A hollow plastic beam across the front of a robotic mower carries its casters, antenna coils and two small circuit boards. It needs a top. Datum: the beam's flat upper edge, on the centre line, level with the caster swivels.

- The beam is a shallow bow, 335 mm wide. Inside its edge a lip stands 2.5 mm up, from 1.7 to 3 mm in from the outside. A sponge strip of 2 × 2 mm seals on it.
- Six 4.2 mm tapping screws come up from below at ±42 / 37 ahead, ±76 / 2 ahead and ±117 / 6 behind.
- Caster magnets at ±141 and the boards beside them reach 9 mm up.
- The beam swings under the body: no more than 25 mm up at the ends, less in the middle.
- The coils and magnetic sensors inside must not be disturbed.
- Knocks, sun and hosing. 4,000 made a year.

Coils and magnetic sensors exclude steel, and the sun points to ASA, injection moulded with a 3.6 mm wall against knocks.

The top has two levels. The ends rise 20 mm, which leaves some 7 mm over the magnets and boards. The middle is 16.5 mm high, as nothing tall is under it and the body is close above.

A rebate runs round the inside of the edge and holds the sponge strip. With the cap on, 1.4 mm remains between the rebate and the beam's lip, so the 2 mm strip is squeezed by 0.6 mm. The outer edge hangs past the lip, and water has to climb over it to reach the seal. A step of 0.7 mm round the outside makes an even shadow line, which hides small differences between two mouldings.

Six bosses of 8.5 mm reach down to the beam's edge and take the screws from below, so the top has no holes. Their roots are rounded to 0.8 mm.

CAD program (CadQuery, mm):

```python
"""Beam cap. x: to the mower's left, y: to the rear, z: up; the brief's datum is at (0, -391, 152)."""

import math
import cadquery as cq


def both(*half):
    """Corners (x, y, radius) of an outline that is symmetric about x = 0, from its left half, front to rear."""
    return [*half, *((-x, y, r) for x, y, r in reversed(half) if x)]


def pairs(*points):
    return [(side * x, y) for x, y in points for side in SIDES]


SIDES = (1, -1)
RIB_DRAFT = math.tan(math.radians(0.6))  # ribs, bosses and bores
PILOT_42 = 3.4
ROOT_R = 0.8
BEAM = both((0, -456, 140), (38, -449, 6), (53, -435, 6), (112, -423, 400), (167, -405, 9), (168, -358, 9), (110, -373, 400), (52, -385, 5), (37, -400, 5), (0, -407, 100))
SEAM_Z = 152
SADDLE_TOP = 168.5
WING_TOP = 172
CAP_WALL = 3.6
LIP_TOP = SEAM_Z + 2.5
STRIP_GAP = 1.4
BEAM_STEP = both((42, -460, 0), (52, -436, 0), (116, -355, 0))
CAP_SCREWS = pairs((42, -428), (76, -393), (117, -385))


def outline(corners, z=0.0, inset=0.0, least=0.6):
    """A wire at height z through anticlockwise corners (x, y, radius), set in by inset; no radius shrinks under least."""
    points, stops = [cq.Vector(x, y, z) for x, y, _ in corners], []
    for k, (_, _, radius) in enumerate(corners):
        come = (points[k] - points[k - 1]).normalized()
        go = (points[(k + 1) % len(points)] - points[k]).normalized()
        turn = math.atan2(come.cross(go).z, come.dot(go))
        left, hand = cq.Vector(-come.y - go.y, come.x + go.x, 0).normalized(), math.copysign(1, turn)
        corner, r = points[k] + left * (inset / math.cos(turn / 2)), max(radius - hand * inset, least)
        reach, rise = r * math.tan(abs(turn) / 2), r / math.cos(turn / 2) - r
        stops.append([corner - come * reach, corner + left * (hand * rise), corner + go * reach] if radius else [corner])
    edges = []
    for last, stop in zip(stops[-1:] + stops, stops):
        edges.append(cq.Edge.makeLine(last[-1], stop[0]))
        if len(stop) > 1:
            edges.append(cq.Edge.makeThreePointArc(*stop))
    return cq.Wire.assembleEdges(edges)


def stack(corners, *levels):
    """A drafted solid through one outline at several levels (z, inset)."""
    return cq.Workplane(obj=cq.Solid.makeLoft([outline(corners, z, inset) for z, inset in levels], True))


def notches(body, where):
    """The sharp inside corners of a body: edges, chosen by their middles."""
    solid, found = body.solids().val(), []
    for edge in body.edges().vals():
        middle = edge.positionAt(0.5)
        if not where(middle):
            continue
        faces = edge.ancestors(solid, "Face").Faces()
        one, other = faces[0].normalAt(middle), faces[-1].normalAt(middle)
        # just off an inside corner, along one normal and against the other, there is material
        if one.cross(other).Length > 0.55 and solid.isInside(middle + (one - other) * 0.01):
            found.append(edge)
    return body.newObject(found)


def level(*heights):
    return lambda point: any(abs(point.z - z) < 0.01 for z in heights)


def rib_round(corners, root, tip, outer, inner, draft=RIB_DRAFT):
    """A rib that follows an outline between two insets, and thins from root to tip."""
    lean, past = abs(tip - root) * draft, math.copysign(1, tip - root)
    return stack(corners, (root, outer), (tip, outer + lean)).cut(
        stack(corners, (root - past, inner + draft), (tip + past, inner - lean - draft))
    )


def peg(d, root, tip, draft=RIB_DRAFT):
    """A boss or core pin along z, d across at its tip."""
    length = abs(tip - root)
    return cq.Solid.makeCone(
        d / 2 + length * draft, d / 2, length, cq.Vector(0, 0, root), cq.Vector(0, 0, math.copysign(1, tip - root))
    )


def cored(d, mouth, floor):
    """A drafted hole for a screw or an insert, d across half way down."""
    return peg(d - abs(floor - mouth) * RIB_DRAFT, mouth, floor)


def bosses(body, points, root, tip, d, pilot, depth):
    boss = peg(d, root, tip)
    bore = cored(pilot, tip, tip + math.copysign(depth, root - tip))
    places = cq.Workplane("XY").pushPoints(points)
    return body.union(places.eachpoint(lambda loc: boss.moved(loc))).cut(places.eachpoint(lambda loc: bore.moved(loc)))


def cap_form(inset):
    form = stack(
        BEAM,
        (SEAM_Z - inset, inset),
        (164 - 0.2 * inset, inset + 0.3),
        (169.5 - 0.65 * inset, 2 + 0.8 * inset),
        (WING_TOP - inset, 4.8 + 0.4 * inset),
    )
    return form.cut(
        stack(
            BEAM_STEP,
            (SADDLE_TOP - inset, -0.4 * inset),
            (WING_TOP + 1, -0.4 * inset - 0.8 * (WING_TOP + 1 - SADDLE_TOP + inset)),
        )
    )


cap = cap_form(0).cut(cap_form(CAP_WALL))
cap = notches(cap, lambda p: p.z < WING_TOP - CAP_WALL + 0.05).fillet(ROOT_R)
cap = cap.cut(stack(BEAM, (SEAM_Z - 1, 1.3), (LIP_TOP + STRIP_GAP, 1.5)))
cap = cap.cut(rib_round(BEAM, SEAM_Z - 1, SEAM_Z + 0.7, -1, 2))  # shadow gap
cap = bosses(cap, CAP_SCREWS[:4], SADDLE_TOP - 2, SEAM_Z, 8.5, PILOT_42, 12.5)
cap = bosses(cap, CAP_SCREWS[4:], WING_TOP - 2, SEAM_Z, 8.5, PILOT_42, 15)
cap = notches(cap, level(SADDLE_TOP - CAP_WALL, WING_TOP - CAP_WALL)).fillet(ROOT_R)

result = cap
```
